The cutting head of a tile saw swings through 22 degrees on this shaft, which is fixed in an upright and stands out from its face towards the blade. Measured from that face, the head's two 20 mm plain bushes, each 10 mm long, lie at 0 to 10 mm and 141 to 151 mm; a spring retainer with a 20 mm bore is held by an M6 cross screw at 16.5 mm; and on the other side the upright's 20 mm bore is 64 mm long, with a 6 mm cross pin 56 mm in; screw and pin both stand vertical. The head weighs up to 150 N, acting 196 mm out, and a torsion spring adds 20 N m about the axis, which the fitter winds up by turning the shaft from behind the upright with a 17 mm wrench 3 mm thick; it runs wet, and 4,000 are needed a year.

Bushes, retainer and upright all have 20 mm bores, so one plain diameter runs from end to end. The shaft is sawn from bright stainless 304 bar and ground to 19.95 mm, which gives the bushes running play and resists the water. It is pushed through both bushes, and the retainer's hole through the near one; sharp ends and hole mouths would score them. Both ends therefore have a 1 mm chamfer, and the holes a 90-degree countersink 1 mm deep. One of 0.5 mm would miss the sides of the retainer's hole, where the round of the shaft lies 0.56 mm lower. The edges left are polished.

It is 233 mm long: 158 mm towards the blade, which passes the far bush by 7 mm, 64 mm in the upright, and 11 mm beyond it. On that end two flats 17 mm apart take the wrench for winding. They are 8 mm long, with a 5 mm radius at the run-out.

A 6.6 mm hole clears the retainer's screw, and a 6 mm hole takes the pin. At 20 N m the pin carries 20/0.020 = 1,000 N on each side.

The weakest section is at the retainer's hole, which runs vertically. The far bush takes about 204 N, 129 mm away, so the bending moment is 26 N m. The remaining section, of which the countersinks take under 1%, gives about 75 MPa, low enough to allow for the hole's edge.

The model, in CadQuery:

```python
"""Pivot shaft. z runs from its end near the blade, the upright's face is at z = 158, and x is vertical."""

import cadquery as cq

FRAME_Y = 82
RAIL_OUT = 274
SHAFT_D = 20
PLAY = 0.05
POST_Y = FRAME_Y + RAIL_OUT
POST_BOSS = 64
SHAFT_Y = 198
RETAINER_Y = 345.5
RETAINER_T = 12
SHAFT_OUT, SHAFT_FLATS, SHAFT_RUNOUT = 11, (17, 8), 5  # a 17 mm spanner winds the spring by the shaft's end
CHAMFER = 1  # of both ends and, as a countersink, of the holes' mouths; the edges left are polished

SHAFT_PIN_Y = POST_BOSS - 8
SHAFT_L = POST_Y + POST_BOSS + SHAFT_OUT - SHAFT_Y
SHAFT_HOLES = [(y - SHAFT_Y, d) for y, d in ((RETAINER_Y - RETAINER_T / 2, 6.6), (POST_Y + SHAFT_PIN_Y, 6))]

across, length = SHAFT_FLATS
shaft = cq.Workplane("XY").circle((SHAFT_D - PLAY) / 2).extrude(SHAFT_L).faces("|Z").edges().chamfer(CHAMFER)
flat = (
    cq.Workplane("XZ")
    .moveTo(across / 2, SHAFT_L + 1)
    .lineTo(across / 2, SHAFT_L - length)
    .tangentArcPoint((SHAFT_RUNOUT, -SHAFT_RUNOUT), relative=True)
    .lineTo(across / 2 + SHAFT_RUNOUT, SHAFT_L + 1)
    .close()
    .extrude(SHAFT_D, both=True)
)
shaft = shaft.cut(flat).cut(flat.mirror("YZ"))

for z, d in SHAFT_HOLES:
    shaft = shaft.cut(cq.Workplane("YZ").center(0, z).circle(d / 2).extrude(SHAFT_D, both=True))
    tip, r = (SHAFT_D - PLAY) / 2 - CHAMFER - d / 2, d / 2 + CHAMFER + 1  # a 90 degree cone, whose wide end stands 1 mm out of the shaft
    for side in (1, -1):
        shaft = shaft.cut(cq.Solid.makeCone(0, r, r, cq.Vector(side * tip, 0, z), cq.Vector(side, 0, 0)))

result = shaft
```
